- Seals the battery bay of a robotic mower under a hinged lid, against rain and hose jets. The owner opens the lid by hand through the season.
- Datum: the middle of the bay mouth's front edge. The mouth's corners lie at 0 / ±58.8, 41.8 back / ±58.8 and 66.6 back / ±37 mm, with radii of 3, 8 and 3 mm.
- The mouth's rim is flat and 2.6 mm wide, measured outward from that outline.
- Above it, the lid has a flat plastic plate that reaches 4 mm beyond the mouth. Shut, plate and rim are 2.6 mm apart.
- The hinge axis is 6.7 mm ahead of the datum and 3 mm above the rim.
- One small bolt holds the lid, so the total thrust should stay below 40 N.
- Needed: 60,000 a year.

A narrow rim does the sealing here, so the gasket can be a plain flat frame that the rim presses into. I choose closed-cell sponge, 4 mm thick. In the 2.6 mm gap it is squeezed by 35 %, which leaves some reserve for a slightly warped lid.

The frame follows the mouth's outline from 1 mm inside to 3.6 mm outside. It is 4.6 mm wide and overlaps the rim by 1 mm on each edge, so small errors in the hinge don't matter. It also stays 0.4 mm inside the plate's edge.

The rim touches about 350 x 2.6 = 910 mm2. At roughly 0.03 MPa for soft sponge that gives 27 N, an estimate to be tested. The shape is cut from sheet on a steel-rule die.

CAD program (CadQuery, mm):

```python
"""Lid gasket, drawn unsqueezed.

x points forward, y to the left, z up. The origin lies 7.7 mm ahead of the brief's datum; the face toward the rim lies on z = 0.
"""

import cadquery as cq


def symmetric(half):
    """The whole outline from its left half, which is given from tail to nose."""
    return [*((x, -y) for x, y in half), *half[::-1]]


BAY_MOUTH, MOUTH_WALL = symmetric([(-74.3, 37), (-49.5, 58.8), (-7.7, 58.8)]), 2.6  # 20 mm for the fingers on each flank of the pack
END_RADIUS, FLANK_RADIUS = 3, 8
LID_FOAM = 4


def prism(by):
    """The bay mouth with every side moved outward by that much, as thick as the foam."""
    return (
        cq.Workplane("XY")
        .polyline(BAY_MOUTH)
        .close()
        .offset2D(by, "intersection")
        .extrude(LID_FOAM)
        .edges("|Z")
        .edges("not(<X or >X)")
        .fillet(FLANK_RADIUS + by)
        .edges("|Z")
        .edges("<X or >X")
        .fillet(END_RADIUS + by)
    )


gasket = prism(MOUTH_WALL + 1).cut(prism(-1))

result = gasket
```
